- Purpose: show the electrical ratings of the control transformer, 230/18 V and 50 VA, to whoever services the panel.
- Place: the front face of the transformer's steel core, 30 mm wide and 78 mm high. The face consists of the edges of 0.5 mm sheets.
- Terminal blocks stand 3 mm to the left of that face and 5 mm in front of it.
- It is read through a clear guard 96 mm in front of the core. Behind the guard, 94 mm in front of the core, a steel bracket covers the left 9 mm of the face over 30 mm of its height, seen square on. The middle of the cabinet is 228 mm to the right of the transformer's.
- The core runs warm, in a cabinet in rooms of up to 40 °C. Nothing rubs on the label in use.
- Quantity: 600 a year.

The largest flat surface that faces the reader is the core's front, so the label is an upright strip of 22 x 75 mm. On the 78 mm high face that leaves 1.5 mm at top and bottom, and no edge hangs over where it could be caught and peeled. Seen square on, the guard's bracket can hide part of the strip's left side. From 6° or more to the right the whole strip shows past it (atan(9 / 94) = 5.5°), and whoever stands before the middle of the cabinet looks from there.

It is cut from self-adhesive PET film, 0.3 mm thick with its adhesive. PET stands the warmth of the core. The film bridges the fine steps between the sheets' edges, and needs no holes in the core.

The corners are rounded to 1 mm, because a sharp corner is where a label starts to lift.

The part in OpenSCAD (millimetres):

```openscad
// Rating label.

$fn = 96;

LABEL_T = 0.3;

width = 22;
height = 75;
radius = 1;

module rounded_rectangle(width, height, radius) {
    offset(r = radius)
        square([width - 2 * radius, height - 2 * radius], center = true);
}

linear_extrude(height = LABEL_T)
    rounded_rectangle(width, height, radius);
```
